Support for the vertical lift of a waterjet head, 24 a year. Its front carries the guides and the screw drive; a horizontal yoke holds it from behind.

Datum: lift centreline, height of the yoke's underside. The yoke is 20 mm thick, 250 mm wide, and welded on.
- Guide pads, 40 mm wide, at x ±75, from −275 to +125 mm; welded on.
- Drive screws M6 at x ±42.5, at heights −239.5, +109 and +164. The motor, 60 mm square, ends at +324.
- A spray guard 250 mm wide closes the guides from below, its top at −320.
- A cable loom 42 mm across passes from back to front at x −80, height +225.
- A camera arm is welded to one side edge, from −15 to +155.
- The drive pushes up to 4.2 kN, 31 mm in front of this part.

Guides, drive and guard all want one flat face, so the part is a plate: S235, 250 mm wide to match yoke and guard, and 655 mm high. It runs from the guard at −320 to +335, just past the motor, which it backs for its whole length.

At 20 mm thick it takes the drive's worst push easily: 4200 N × 41 mm over 16.7 cm³ is 10 MPa. The same thickness gives the six M6 screws a through thread over three diameters long, so no nuts are needed behind.

A 56 mm hole beside the motor takes the loom with 7 mm all round and leaves 17 mm of plate to the edge. Guide pads, yoke and camera arm are welded on, which mild steel allows without preheating. The plate is milled for a flat face and square edges. The welds pull that face out of true, so the drive's seats on it are milled once more after welding, in one setting with the guide pads.

CAD program (build123d, mm):

```python
"""Carriage upright, lying on its back: y is the height, with the yoke's underside at y = 1535; the front face is z = 20."""

from types import SimpleNamespace as Sizes
from build123d import *

def about(width, middle=0):
    return middle - width / 2, middle + width / 2


def grid(us, vs):
    return [(u, v) for u in us for v in vs]


SERVO_TABLE = Sizes(side=80, pilot=70, pcd=90, m=6, t=8, length=135, shaft=19, out=35)
SERVO_LIFT = Sizes(side=60, pilot=50, pcd=70, m=5, t=7, length=130, shaft=14, out=30)
LONG_DRIVE = Sizes(name="Long", d=32, lead=10, nut=50, flange=80, flats=62, pcd=65, m=8, journal=25, bearing=52, race=15, end=20, axis=48, gap=90,
                   w=120, h=86, length=120, pad=8, bolt=8, bolt_length=90, sunk=5, block=96, coupling=45, servo=SERVO_TABLE, motor="Table servo", motor_screw=16)
LIFT_DRIVE = Sizes(name="Lift", d=20, lead=5, nut=36, flange=58, flats=44, pcd=47, m=6, journal=15, bearing=35, race=11, end=12, axis=31, gap=65,
                   w=100, h=62, length=105, pad=0, bolt=6, bolt_length=70, sunk=7, block=76, coupling=32, servo=SERVO_LIFT, motor="Lift servo", motor_screw=20)
NUT = Sizes(block=60, flange=12, length=90, bumper=20, cap=6, end_block=25)
CARRIAGE_AXIS = Sizes(name="Carriage", drive=LONG_DRIVE, lo=-1250, hi=1250, blocks=160, rail=2880, plate=20)
LIFT_AXIS = Sizes(name="Lift", drive=LIFT_DRIVE, lo=1370, hi=1550, blocks=120, rail=400, plate=15)
BEAM = Sizes(w=250, h=200, z=1200, length=3560, rail=86, post=(120, 200), foot=15, bellows_w=266, bellows_z=(1402, 1530))
CARRIAGE = Sizes(w=250, z=BEAM.z + BEAM.h + LONG_DRIVE.gap, front=-165, back=230, upright=(1215, 1870), foot=4, rail=75, cover=1800, yoke=1535,
                 riser=(50, 90), risers=grid(about(180), [180]), screws=(-20, 100))
UPRIGHT_HOLE = -80
LOOM = Sizes(pitch=9, bend=50, floor=26, riser=(-1600, -210), under=620, turn_x=-160, top=1760)
CUT = Mode.SUBTRACT
EX, EY, EZ = Vector(1, 0, 0), Vector(0, 1, 0), Vector(0, 0, 1)
ALONG = {"X": EX, "Y": EY, "Z": EZ}
MIDDLE = [(0, 0)]


def level(axis, at):
    """The sketch plane square to an axis. Its points are (y, z) for X, (x, z) for Y and (x, y) for Z."""
    return {"X": Plane.YZ.offset(at), "Y": Plane.XZ.offset(-at), "Z": Plane.XY.offset(at)}[axis]


def figure(plane, corners):
    """A polygon; a corner's third number is its radius."""
    with BuildSketch(plane) as sketch:
        Polygon(*[c[:2] for c in corners], align=None)
        for c in corners:
            if len(c) > 2 and c[2]:
                fillet(sketch.vertices().sort_by_distance((c[0], c[1], 0))[0], c[2])
    return sketch.sketch


def oblong(us, vs, r=0):
    return [(us[0], vs[0], r), (us[1], vs[0], r), (us[1], vs[1], r), (us[0], vs[1], r)]


def prism(axis, corners, span, mode=Mode.ADD):
    extrude(figure(level(axis, min(span)), corners), abs(span[1] - span[0]), dir=ALONG[axis], mode=mode)


def rounds(axis, d, span, at=MIDDLE, mode=Mode.ADD):
    with BuildSketch(level(axis, min(span))) as sketch:
        with Locations(*at):
            Circle(d / 2)
    extrude(sketch.sketch, abs(span[1] - span[0]), dir=ALONG[axis], mode=mode)


def holes(axis, d, span, at=MIDDLE):
    """Plain holes; at a thread's major diameter they are tapped."""
    rounds(axis, d, span, at, CUT)


def make_plate(corners, t, *drilled):
    """Flat on z = 0. drilled: pairs of diameter and places."""
    with BuildPart() as plate:
        prism("Z", corners, (0, t))
        for d, at in drilled:
            holes("Z", d, (0, t), at)
    return plate.part


def drive_ends(axis):
    """Faces of the end block and the drive housing, along the travel."""
    return axis.lo - NUT.block / 2 - NUT.flange - NUT.bumper, axis.hi - NUT.block / 2 - NUT.flange + NUT.length + NUT.bumper + NUT.cap


def housing_bolts(d):
    return grid((20, d.length - 30), about(d.w - 2.5 * d.bolt))


def end_bolts(d):
    return grid([-NUT.end_block / 2], about(d.w - 2.5 * d.bolt))


def drive_bolts(axis):
    low, high = drive_ends(axis)
    return [(low + u, v) for u, v in end_bolts(axis.drive)] + [(high + u, v) for u, v in housing_bolts(axis.drive)]


result = make_plate(oblong(about(CARRIAGE.w), CARRIAGE.upright), CARRIAGE_AXIS.plate, (6, [(v, u) for u, v in drive_bolts(LIFT_AXIS)]), (56, [(UPRIGHT_HOLE, LOOM.top)]))
```
